- Catches a robot's lifting shaft, with its load, at the lower end of the travel.
- It rides on the Ø25 shaft, under a steel clamp collar of Ø44, and lands on a fixed flat plate of Ø88 with a 28 mm hole.
- Energy of the worst blow: 38 J, at full load and speed. The force must stay at or under 16 kN, in about 5 mm of squeeze.
- At rest there is room for up to 20 mm of height between collar and plate, and 33 mm of radius. Beyond that, the heads of the plate's six M5 screws stand 5 mm over its face, on a circle of 76 mm.
- Between blows it moves with the shaft and must stay against the collar.
- Enclosed, light grease.
- Needed: 300 a year.

With free space all round, the tube can be wide and soft. I choose polyurethane of 90 Shore A, turned and bored from spring tube of 50 × 17 mm, cut to length and glued to the collar.

It is as wide as the collar, 44 mm, and its 25.6 mm bore just clears the shaft. That gives π/4 × (44² - 25.6²) = 1,006 mm², so 16 kN is a pressure of 16 MPa.

The height follows from the squeeze. At 15 mm, 5 mm is a third, which this grade can take in a rare blow; a shorter tube would be strained more for the same stroke. 38 J over 5 mm averages 7.6 kN, and with a force that rises evenly the peak is about 15 kN.

As it shortens, the tube swells outward over the plate, to about 44 × √(15/10) = 54 mm. The screw heads leave 76 - 8.5 = 67.5 mm between them, so it stays clear. The force curve is to be confirmed by test.

The model, in CadQuery:

```python
"""Drop buffer."""

import cadquery as cq

DROP_BUFFER = (44, 25.6, 15)


def tube(outside, bore, length):
    return cq.Workplane("XY").circle(outside / 2).circle(bore / 2).extrude(length)


result = tube(*DROP_BUFFER)
```
